- Two of these lie under a small quadcopter's frame plate. They cushion its 160 g battery, and the craft stands on them when the battery is out.
- Datum: the centre line of the battery strap, which runs across the craft. The strap is 15 wide and passes between the pads.
- Battery: 72 long, centred on the strap, 35 wide.
- Screw heads up to 5.7 across and 2 high stand under the plate at 41 on the middle line, at 31.25 and ±15.25 to the sides, and at 8 and ±20.2. They must stay within a driver's reach.
- The plate's end decks are round, at least 43 across, and end at least 50 from the strap.
- Beside the strap the plate's sides curve in. At the front they are 25.5 from the middle line at 8.5 from the strap, 26.8 at 12 and 30 at 17; at the rear the plate is wider.
- Under each arm the plate has a pocket 3 deep. It begins 17 to the side, at 19 from the strap in front and 15 behind, and runs out along the arm, 8 wide and growing.
- Hard landings, damp grass.
- 600 a year; front and rear should be the same item.

Cushioning and grip on a plate that is flat but for its pockets call for self-adhesive foam, cut on a steel-rule die in one stroke. One outline serves both ends, turned round, so there is one die and one stock item.

At 12 mm thick, the pad keeps the battery 10 mm away from the 2 mm screw heads. It starts 8.5 mm from the strap's centre line, which makes a 17 mm lane for the 15 mm strap. The battery still rests on 27.5 mm of each pad.

The pad is 50 mm wide beside the strap and 59 mm at its widest, to keep the empty craft from tipping. Further out it narrows to 30 mm, so that it stays on the end deck. Holes of 6.5 mm clear the screw heads and let a driver in; those at the edges become notches. Corners have a 1.5 mm radius. The outer corners reach over the arms' pockets, where up to 15% of the adhesive has no hold.

The pad reaches its full width only at 19 mm from the strap's centre line, because the plate's sides curve in at the front. At full width from 12 mm on, the front pad would hang over them by up to 2.5 mm, and wet grass could start to peel its bare sticky face. With the slanted sides it is 26.5 mm from the middle line at 12 mm, where the plate has 26.8 mm. That 0.3 mm is about the least to spare, so the front pad must be laid on centre.

The model, in build123d:

```python
"""Foam pad."""

from build123d import *

FOAM_T = 12
STACK_Y, STACK_PITCH = -14, 30.5  # flight controller pattern, M3
POD_SCREW_REAR = 43
POD_SCREW_FRONT = -39
POD_SCREW_SIDE = (20.2, -6)
STRAP_Y = 2
STRAP_W = 15
FOAM_CORNER = 1.5
FOAM_RELIEF = 6.5  # lets a key or driver reach each screw under the pads
FOAM_OUTLINE = ((0, 8.5), (25, 8.5), (29.5, 19), (29.5, 21), (25, 25), (15, 28), (15, 41.5), (9.5, 47), (0, 47))  # slanted beside the strap, to stay on the plate's curved sides
STACK_HOLES = [(i * STACK_PITCH / 2, j * STACK_PITCH / 2) for i in (-1, 1) for j in (-1, 1)]
STACK_POSTS = [(x, y + STACK_Y) for x, y in STACK_HOLES]
END_SCREWS = [(0, POD_SCREW_FRONT), (0, POD_SCREW_REAR)]
SIDE_SCREWS = [(side * POD_SCREW_SIDE[0], POD_SCREW_SIDE[1]) for side in (-1, 1)]
FOAM_HOLES = [(x, STRAP_Y - y) for x, y in (*END_SCREWS, *SIDE_SCREWS, *STACK_POSTS) if STRAP_Y - y > STRAP_W / 2]  # both pads are cut alike


def both_sides(half):
    """A closed outline from its half, which begins and ends on the y axis."""
    return [*half[1:-1], *((-x, y) for x, y in half[-2:0:-1])]


with BuildPart() as pad:
    with BuildSketch() as outline:
        Polygon(*both_sides(FOAM_OUTLINE), align=None)
        fillet(outline.vertices(), FOAM_CORNER)
        with Locations(*FOAM_HOLES):
            Circle(FOAM_RELIEF / 2, mode=Mode.SUBTRACT)
    extrude(amount=FOAM_T)

result = pad.part
```
